A pair of pliers has two forked handles, one inside the other, and this piece is the pivot on one side of the fork. It joins an outer cheek with a 5 mm hole to the inner cheek beside it, which has a 6 mm hole and must turn 40° on it for years. Both cheeks are 1.5 mm thick, hardened, and 0.1 mm apart. The inner cheeks of the two sides are 8.2 mm apart, and a second pivot faces this one across that gap. It can only be put in from there; tools reach the outside freely. Inside the fork, the jaws come within 4.5 mm of the axis. The radial load is up to 1,930 N. Two per tool makes 40,000 a year, and it never has to come apart.

Closing the joint must not pinch the cheek that turns. I use a shouldered rivet in bolt steel 23MnB4, cold headed, zinc plated and left soft for its second head. The 5.9 mm shoulder is 1.65 mm long and stops against the outer cheek, so the 1.5 mm inner cheek keeps 0.15 mm of end play however hard the rivet is closed.

The 5 mm tail swells to fill the outer hole and is spun from outside into a dome 7.2 mm across and 1.5 mm high. In shear it sees 1,930 / 19.6 = 98 MPa, modest for soft steel. The inside head is 7.5 mm across, which clears the jaws by 0.75 mm. It is flat and only 1 mm thick, so a plain spacer between the two facing heads can back them both during spinning and slide out again.

The model, in FreeCAD:

```python
"""Centre rivet."""

import FreeCAD as App
import Part
from FreeCAD import Vector

PLAY = 0.1
SHEET = 1.5
STEP = SHEET + PLAY
PIVOT_HOLE = 6
TAIL_HOLE = 5
RIVET_DOME = (7.2, 0.7, 1.5)
RIVET_HEAD_D, RIVET_HEAD_H = 7.5, 1  # lies inside the fork, flat on a spacer while the dome is spun from outside
RIVET_SHOULDER = STEP + PLAY / 2  # the inner cheek turns on it


def dome(diameter, rim, height):
    """A round head that stands on z = 0."""
    rise = height - rim
    radius = ((diameter / 2) ** 2 + rise**2) / (2 * rise)
    ball = Part.makeSphere(radius).translated(Vector(0, 0, height - radius))
    return Part.makeCylinder(diameter / 2, height).common(ball)


tail_end = -(RIVET_SHOULDER + SHEET)

head = Part.makeCylinder(RIVET_HEAD_D / 2, RIVET_HEAD_H)
shoulder = Part.makeCylinder(
    (PIVOT_HOLE - PLAY) / 2, RIVET_SHOULDER, Vector(0, 0, -RIVET_SHOULDER)
)
tail = Part.makeCylinder(
    TAIL_HOLE / 2, SHEET, Vector(0, 0, tail_end)
)  # swells to fill the outer cheek's hole
rivet_dome = (
    dome(*RIVET_DOME)
    .rotated(Vector(0, 0, 0), Vector(1, 0, 0), 180)
    .translated(Vector(0, 0, tail_end))
)
rivet = head.multiFuse([shoulder, tail, rivet_dome]).removeSplitter()

result = rivet
Part.show(result)
```
